- Shelf between the plug-in bays and the wiring tier of a rack power unit. It carries about 1 kg on top and helps to hold up a floor loaded with 4 kg.
- Datum: x from the case's rear face, y from the centre line, z from its underside.
- Bay ceiling: z 42.8.
- Bay walls, 1 mm thick, at y -207, -101, 5, 111, 207. At x 88, 183 and 278 each has a hook: head 12 long, z 44.4 to 46.4, with a nose 4 mm to the rear.
- Case walls: inner faces y ±218.8, M3 holes at x 172 and 266, z 49. Front panel: inner face x 310, M3 holes at y ±82, z 51.
- Three latch barbs, 0.8 thick, rise to z 45 at x 291 to 302, y -104.4, 1.6, 107.6. They must stay pressed down on their way out to the front.
- M5 fixings on top: (216, -50), (216, 125), (153, 125), (93, 181), (147, 181), (243.2, ±139), (243.2, ±151).
- Three earth leads; power leads to tie down.
- 2,000 a year.

This shelf has to drop over fifteen hooks and then lock under them. Each slot is 13 x 2.4 mm, so a 12 mm head passes through. Pushing the deck 4 mm forward brings 3.5 mm of each nose over solid sheet.

- Galvanised steel, 1.2 mm, punched and bent: it needs no paint, so earth studs meet metal.
- Side flanges 12.4 mm high stiffen the shelf and take the side screws in tapped collars. They leave 0.3 mm a side for sliding in.
- Two brackets, 16 mm wide, turn up at the front and hang the deck on the front panel.
- Three lips between and beside them run on to x 309.6. They keep the barbs down almost to the panel.
- The latch seats are 12 x 3 mm: 1 mm of play ahead of the barb and 1.1 mm each side.
- Twelve 5 mm holes take clinched studs. Four pushed-up bridges hold cable ties.

CAD program (FreeCAD, mm):

```python
"""Deck."""

import FreeCAD as App
import Part
from FreeCAD import Vector

DEPTH = 310
WIDTH = 440
T, THIN = 1.2, 1  # sheet of the case and of the inner pieces; each is bent at a radius of its thickness
SIDE = WIDTH / 2
FRONT = DEPTH + T
COLLAR = 1.2
BRIDGE = (15, 3, 2.7)
BATTERY_Y = -124.5
DECK_X, DECK_Z, DECK_FLANGE, DECK_PLAY = (72, 307), 42.8, 12.4, 0.3
DECK_TOP = DECK_Z + T
HANGER_Y, HANGER_W, BACKING_GAP = 82, 16, 0.4  # the deck hangs on the front panel
LIP_Y = [(-205, -94), (-70, 70), (94, 205)]  # its lips back that panel and carry the latches' barbs out of the bays
BAY_PITCH = 106
PARTITION_Y = [-207 + BAY_PITCH * k for k in range(4)] + [207]
BAY_Y = [y + BAY_PITCH / 2 for y in PARTITION_Y[:3]]
TONGUE_X = (88, 183, 278)
TONGUE_L = 12
TONGUE_PLAY = 0.5
HOOK_L = 4
HOOK_PLAY = 1.4
LEAF_T = 0.8
LEAF_W = 10
LEAF_RADIUS = 3.2
LEAF_Y = 41
BARB_X = (-19, -8)
BARB_PLAY = 1
BARB_Y = LEAF_Y + LEAF_W / 2 + LEAF_RADIUS + LEAF_T / 2
MINUS_Y = 125
STUD_D = 5
DECK_STUDS = [(180, -175), (165, 98), (125, 30)]
DECK_TIES = [(83, -140, 0), (200, 82, 0), (155, -20, 90), (110, BATTERY_Y, 0)]  # x, y, angle: one for the mains leads, three for the battery lead
FEED_X, FEED_POST_Y, SHUNT_X = 216, -50, 153
POSTS = [(FEED_X, FEED_POST_Y), (FEED_X, MINUS_Y), (SHUNT_X, MINUS_Y)]
CONTACTOR = (120, 181)
MCB_Y = 145
RAIL_BACK = 55

DECK_POINTS = [(172, 49), (266, 49)]
# each seat is a point and the outward normal
FLANGE_SEATS = [
    (Vector(x, s * (SIDE - DECK_PLAY), z), Vector(0, s, 0)) for s in (-1, 1) for x, z in DECK_POINTS
]
HANGER_SEATS = [(Vector(FRONT, y, 51), Vector(1, 0, 0)) for y in (-HANGER_Y, HANGER_Y)]
RAIL_HOLES, CONTACTOR_HOLES = [(-13, y) for y in (-6, 6)], [(x, 0) for x in (-27, 27)]
MOUNTS = [(FRONT - RAIL_BACK + x, s * MCB_Y + y) for s in (-1, 1) for x, y in RAIL_HOLES]  # studs in the deck
MOUNTS += [(CONTACTOR[0] + x, CONTACTOR[1] + y) for x, y in CONTACTOR_HOLES]


def block(x, y, z):
    """A box between three pairs of limits."""
    return Part.makeBox(x[1] - x[0], y[1] - y[0], z[1] - z[0], Vector(x[0], y[0], z[0]))


def span(width, middle=0):
    return middle - width / 2, middle + width / 2


def rounded(body, radius, is_bend):
    """A block with fillets on the edges that is_bend picks by their offset from its centre."""
    edges = [e for e in body.Edges if is_bend(e.CenterOfMass - body.CenterOfMass)]
    return body.makeFillet(radius, edges)


def bent(outer, inner, is_bend):
    """A bent strip: what is left between two blocks, rounded at the bends."""
    return rounded(outer, 2 * T, is_bend).cut(rounded(inner, T, is_bend))


def collars(body, places):
    """Extruded collars, tapped M3, in the sheet that lies behind the one in which the screw is sunk."""
    for point, normal in places:
        seat = point - normal * T
        inward = normal * -1
        body = body.fuse(Part.makeCylinder((3 + T) / 2, T + COLLAR, seat, inward))
        body = body.cut(Part.makeCylinder(1.5, T + COLLAR, seat, inward))
    return body


def bridges(body, places):
    """Cable-tie bridges, pushed out of the back of the sheet."""
    length, width, rise = BRIDGE
    section = [(-length / 2, 0), (length / 2, 0), (length / 2 - rise, rise), (rise - length / 2, rise)]
    points = [Vector(x, -width / 2, z) for x, z in section]
    bridge = Part.Face(Part.makePolygon(points + points[:1])).extrude(Vector(0, width, 0))
    for x, y, angle in places:
        turned = bridge.rotated(Vector(0, 0, 0), Vector(0, 0, 1), angle)
        body = body.fuse(turned.translated(Vector(x, y, DECK_TOP)))
        body = body.cut(turned.translated(Vector(x, y, DECK_Z)))
    return body


top = DECK_Z + DECK_FLANGE
width = 2 * (SIDE - T - DECK_PLAY)
deck = bent(
    block(DECK_X, span(width), (DECK_Z, top)),
    block(DECK_X, span(width - 2 * T), (DECK_TOP, top)),
    lambda d: abs(d.x) < 0.01 and d.z < 0,
)
back = DEPTH - T / 2 - DECK_FLANGE
for side in (-HANGER_Y, HANGER_Y):
    hanger = bent(
        block((back, DEPTH), span(HANGER_W, side), (DECK_Z, top)),
        block((back, DEPTH - T), span(HANGER_W, side), (DECK_TOP, top)),
        lambda d: abs(d.y) < 0.01 and d.z < 0 and d.x > 0,
    )
    deck = deck.fuse(hanger)
for lip in LIP_Y:
    deck = deck.fuse(block((DECK_X[1], DEPTH - BACKING_GAP), lip, (DECK_Z, DECK_TOP)))
deck = deck.removeSplitter()
deck = collars(deck, FLANGE_SEATS + HANGER_SEATS)
deck = bridges(deck, DECK_TIES)

cuts = [Part.makeCylinder(STUD_D / 2, T, Vector(x, y, DECK_Z)) for x, y in POSTS + MOUNTS + DECK_STUDS]
cuts += [
    block(span(TONGUE_L + 2 * TONGUE_PLAY, x + HOOK_L), span(THIN + HOOK_PLAY, y), (DECK_Z, DECK_TOP))
    for x in TONGUE_X
    for y in PARTITION_Y
]
for bay in BAY_Y:  # latch seats
    cuts.append(
        block((DEPTH + BARB_X[0], DEPTH + BARB_X[1] + BARB_PLAY), span(3, bay + BARB_Y), (DECK_Z, DECK_TOP))
    )
deck = deck.cut(cuts)

result = deck.removeSplitter()
Part.show(result)
```
